Design the shaft that brings a belt's drive into the strain wave gear of a robot's wrist. Distances run outward along the shaft from the wrist's centre.

An 8 x 19 x 6 bearing supports the inner end at 24 to 30 mm, and a 15 x 28 x 7 bearing, fixed in its housing, sits at 59 to 66 mm. Between them the wave generator's hub, 15.02 mm bore and keyed 5 mm wide, fills 42 to 59 mm. The gear's cup surrounds the shaft at 31 to 37 mm with a 20 mm bore, through which the shaft goes in from the wrist's centre. A belt pulley, 14 mm bore, keyed 5 mm wide and held by its own M4 set screw, takes 68.5 to 79.5 mm; a cover begins at 82 mm. The generator pushes with up to 110 N either way along the shaft, and only the larger bearing may take this. Torque peaks at 3.8 N m, and speed reaches 4,800 rpm. Quantity: 1,000 yearly.

Strength is no issue: 3.8 N m in a 14 mm shaft is about 7 MPa before the keyway. The bearings and hubs set the diameters, and the work lies in holding the thrust.

An 18 mm collar from 39 to 42 mm stops the generator's hub on the inside. The hub bears on the larger bearing's inner ring, and a circlip in a groove at 66 mm closes the stack. Thrust either way therefore goes into that bearing. The inner 8 mm journal has a shoulder of 10.5 mm for its bearing ring and carries side load only.

C45 bar is turned, and the two bearing journals are ground 0.01 mm over nominal, so the inner rings sit tight. The diameter then steps down to 14 mm at 68.5 mm, where the pulley seats. Both keyways are milled 3 mm deep on the same side, in one clamping. The shaft ends at 80 mm, 2 mm short of the cover, and is blackened.

The model, in build123d:

```python
"""Input shaft."""

import math
from collections import namedtuple
from build123d import *

CENTRE = (0, 0)
LEAD_IN = 0.5
GRIP = 0.01  # of a bearing's ring on its seat: m5 and M7


def level(axis, at):
    return {"X": Plane.YZ.offset(at), "Y": Plane.XZ.offset(-at), "Z": Plane.XY.offset(at)}[axis]


def spot(axis, point, at):
    return level(axis, at).from_local_coords(tuple(point))


def polar(radius, angle, centre=CENTRE):
    return centre[0] + radius * math.cos(math.radians(angle)), centre[1] + radius * math.sin(math.radians(angle))


def filleted(*points):
    """The corner circles of an anticlockwise polygon of points (u, v) or (u, v, fillet)."""
    corners = []
    for before, point, after in zip(points[-1:] + points[:-1], points, points[1:] + points[:1]):
        here, r = Vector(point[:2]), point[2] if len(point) > 2 else 0
        back, on = (Vector(before[:2]) - here).normalized(), (Vector(after[:2]) - here).normalized()
        sine = on.cross(back).Z
        centre = here + (back + on) * (r / abs(sine)) if r else here
        corners.append((centre.X, centre.Y, math.copysign(r, sine)))
    return corners


def arcs(corners):
    """Start, middle and end of the arc at each corner."""
    normals = [math.degrees(math.atan2(b[1] - a[1], b[0] - a[0]) - math.acos((a[2] - b[2]) / math.dist(a[:2], b[:2]))) for a, b in zip(corners, corners[1:] + corners[:1])]
    for (u, v, r), first, last in zip(corners, normals[-1:] + normals[:-1], normals):
        sweep_angle = (last - first) % 360 - 360 * (r < 0)
        yield [polar(r, first + sweep_angle * share, (u, v)) for share in (0, 0.5, 1)]


def outline(corners):
    if len(corners) == 1:
        return Wire.make_circle(corners[0][2], Plane((*corners[0][:2], 0), x_dir=(0.6, -0.8, 0)))
    bends, edges = list(arcs(corners)), []
    for corner, bend, following in zip(corners, bends, bends[1:] + bends[:1]):
        if corner[2]:
            edges.append(Edge.make_three_point_arc(*bend))
        edges.append(Edge.make_line(bend[2], following[0]))
    return Wire(edges)


def revolved(axis, centre, *profile):
    """A solid of revolution from an anticlockwise profile of points (radius, place along the axis[, fillet])."""
    origin, way, out = spot(axis, centre, 0), spot(axis, CENTRE, 1), spot(axis, (0.6, -0.8), 0)
    section = Plane(origin, x_dir=out, z_dir=out.cross(way)) * Face(outline(filleted(*profile)))
    return Solid.revolve(section, 360, Axis(origin, way))


def stepped(steps, inside=False, lead_in=LEAD_IN):
    """The points (radius, z) of steps (d, from, to), with a chamfer on every edge that stands out by more than 1.5 lead-ins."""
    out, points = -1 if inside else 1, []
    for k, (d, z0, z1) in enumerate(steps):
        first = k == 0 or out * (d - steps[k - 1][0]) > 3 * lead_in
        last = k == len(steps) - 1 or out * (d - steps[k + 1][0]) > 3 * lead_in
        points += [(d / 2 - out * lead_in, z0), (d / 2, z0 + lead_in)] if first and d else [(d / 2, z0)]
        points += [(d / 2, z1 - lead_in), (d / 2 - out * lead_in, z1)] if last and d else [(d / 2, z1)]
    return points


def half_section(outside, inside=None, lead_in=LEAD_IN):
    """The sketch that is revolved about z to a turned piece."""
    inside = inside or [(0, outside[0][1], outside[-1][2])]
    with BuildSketch(Plane.XZ) as section:
        Polygon(*stepped(outside, False, lead_in), *stepped(inside, True, lead_in)[::-1], align=None)
    return section.sketch


Motor = namedtuple("Motor", "frame corners flange body body_corners length cap pilot pilot_height circle screw shaft collar shaft_length key socket")
WRIST_MOTOR = Motor(60, 79, 8, 59, 72, 117, 0, 50, 3, 70, 5, 14, 5, 25, (5, 16), 82)
KEY_SEAT = {3: (1.8, 1.4), 5: (3, 2.3), 6: (3.5, 2.8)}  # DIN 6885: depth in the shaft and in the hub
Dowel = namedtuple("Dowel", "d depth slot")  # half of it stands in each piece; its slot lets it go so far in and out
SMALL_DOWEL = Dowel(5, 5, 0.5)
Reducer = namedtuple("Reducer", "od flange circle count screw body depth top race output face out_circle out_count out_screw input dowel")
REDUCER_5 = Reducer(90, 10, 82, 12, 4, 90, 0, 10, 62, 40, 34, 30, 10, 5, 60, SMALL_DOWEL)  # circular spline, cup and wave generator, with no bearing of their own
Pulley = namedtuple("Pulley", "teeth steps screw")  # the step without a diameter is the toothed one
PULLEY_MIDDLE = 14.5
HUBLESS_PULLEY = Pulley(24, [(None, 9.5, 20.5)], PULLEY_MIDDLE)
Turned = namedtuple("Turned", "outside inside cuts grooves lead_in recesses", defaults=((), (), LEAD_IN, ()))  # grooves for O-rings: spigot, cord, place
Recess = namedtuple("Recess", "name d floor start end fillet", defaults=(0,))  # turned into a shaft or a bore of diameter d
FORK_LEDGE = 54
SPINDLE_SEAT = 53
SPLINE_SEAT = SPINDLE_SEAT + 2  # z runs outward from the wrist's centre
SPLINE_BACK = SPLINE_SEAT + REDUCER_5.flange
TILT_SEAT = REDUCER_5.face - SPLINE_BACK
PILOT_BEARING = (8, 19, 6)
SHAFT_BEARING = (15, 28, 7)
PULLEY_SEAT = FORK_LEDGE + WRIST_MOTOR.collar
Circlip = namedtuple("Circlip", "groove slot thickness width lug hole gap")
SHAFT_CIRCLIP = Circlip(14.3, 1.1, 1, 2.2, 3.6, 1.7, 3.3)
INPUT_BEARING_AT = 59
GENERATOR_SEAT = 42
INPUT_COVER_LIP = INPUT_BEARING_AT + SHAFT_BEARING[2]
INPUT_PULLEY_SEAT, SHORT_KEY = PULLEY_SEAT + HUBLESS_PULLEY.steps[0][1], (5, 10)
INPUT_SHAFT = Turned([(PILOT_BEARING[0] + GRIP, -TILT_SEAT - PILOT_BEARING[2] - 1, -TILT_SEAT - 1), (10.5, -TILT_SEAT - 1, GENERATOR_SEAT - 3), (18, GENERATOR_SEAT - 3, GENERATOR_SEAT),
                      (SHAFT_BEARING[0] + GRIP, GENERATOR_SEAT, INPUT_PULLEY_SEAT), (WRIST_MOTOR.shaft, INPUT_PULLEY_SEAT, 80)], None,
                     recesses=[Recess("groove for the circlip", SHAFT_BEARING[0], SHAFT_CIRCLIP.groove, INPUT_COVER_LIP, INPUT_COVER_LIP + SHAFT_CIRCLIP.slot)])
INPUT_SHAFT_KEYS = [(SHAFT_BEARING[0], WRIST_MOTOR.key, (GENERATOR_SEAT + INPUT_BEARING_AT) / 2), (WRIST_MOTOR.shaft, SHORT_KEY, INPUT_PULLEY_SEAT + 5.5)]


def turn_recesses(piece):
    for cut in piece.recesses:
        inner, outer = sorted((cut.floor / 2, cut.d - cut.floor / 2))
        add(revolved("Z", CENTRE, (inner, cut.start, cut.fillet), (outer, cut.start), (outer, cut.end), (inner, cut.end, cut.fillet)), mode=Mode.SUBTRACT)


def key_place(shaft, key, middle):
    """The floor of a keyway in a shaft along z; it looks toward +x."""
    return Plane((shaft / 2 - KEY_SEAT[key[0]][0], 0, middle), x_dir=(0, 0, 1), z_dir=(1, 0, 0))


def shaft_keyway(shaft, key, middle):
    with BuildSketch(key_place(shaft, key, middle)) as keyway:
        SlotOverall(key[1], key[0])
    extrude(keyway.sketch, amount=key[0], mode=Mode.SUBTRACT)


piece = INPUT_SHAFT
keys = INPUT_SHAFT_KEYS

with BuildPart() as shaft:
    revolve(half_section(piece.outside), Axis.Z)
    turn_recesses(piece)
    for keyway in keys:
        shaft_keyway(*keyway)

result = shaft.part
```
